A 4.2 kg appliance is carried by a plated steel loop of 6 mm rod, and this part makes the loop comfortable to hold, even with a snatch of 100 N. Measured from the pivots, the loop's legs rise 61 mm apart, spread from 21 mm up, and meet a crossbar 77.5 mm up and 82 mm wide between the legs' centre lines, with bends of 14 mm radius. When the handle is folded, hot cooling fins pass beneath the legs, so nothing may stand more than 10 mm from the rod's axis; it should not slide or twist in the hand, and 20,000 are needed a year.

Bare 6 mm rod cuts into the fingers. Between its bends the crossbar is straight for only 48 mm, and if the fingers bear there, 100 N makes 100 / (48 × 6) = 0.35 MPa; at 9.5 mm across it drops to 0.22 MPa. That takes a wall of only 1.75 mm and stays 4.75 mm from the rod's axis, well inside the room allowed.

The cover runs round both bends and down the legs to about 30 mm above the pivots, so the hand meets soft material wherever it closes. Below that the rod stays bare.

Soft PVC is moulded straight onto the finished loop. A sleeve pushed on afterwards would have to be dragged round two tight bends, and would need to be loose enough to twist. Moulded in place, it shrinks onto the rod, and the bends lock it. The mould parts in the plane of the loop, where the round section releases by itself.

The part in OpenSCAD (millimetres):

```openscad
// Grip.

$fn = 96;
eps = 0.01;

BOLT_SPAN = 66;
WIRE_D = 6;
FLAT_T = 0.4 * WIRE_D;
HANDLE_H = 77.5;
GRIP_D = 9.5;
GRIP_START = 30;
HANDLE_HALF = 41;
HANDLE_KNEE = 21;
HANDLE_BEND = 14;
HANDLE_Y = BOLT_SPAN / 2 - FLAT_T;

// The legs lean outwards above the knee
lean = atan2(HANDLE_HALF - HANDLE_Y, HANDLE_H - HANDLE_KNEE);
dy = sin(lean);
dz = cos(lean);

// GRIP_START is measured along the wire, round the knee bend
from_knee = GRIP_START - HANDLE_KNEE + HANDLE_BEND * (2 * tan(lean / 2) - lean * PI / 180);
start_y = HANDLE_Y + from_knee * dy;
start_z = HANDLE_KNEE + from_knee * dz;

// Tangent points of the upper bends
setback = HANDLE_BEND * tan((90 + lean) / 2);
bend_z = HANDLE_H - setback * dz;
top_y = HANDLE_HALF - setback;

leg = (bend_z - start_z) / dz;

// Round bar along the handle, lengthened by extra at both ends
module bar(d, extra = 0) {
    translate([0, 0, HANDLE_H])
        rotate([90, 0, 0])
            cylinder(d = d, h = 2 * (top_y + eps), center = true);

    for (side = [0, 1])
        mirror([0, side, 0]) {
            translate([0, top_y, HANDLE_H - HANDLE_BEND])
                rotate([90, 0, 90])
                    rotate(-lean)
                        rotate_extrude(angle = 90 + lean)
                            translate([HANDLE_BEND, 0])
                                circle(d = d);

            translate([0, start_y, start_z])
                rotate([-lean, 0, 0])
                    translate([0, 0, -extra])
                        cylinder(d = d, h = leg + extra + eps);
        }
}

difference() {
    bar(GRIP_D);
    bar(WIRE_D, extra = 1);
}
```
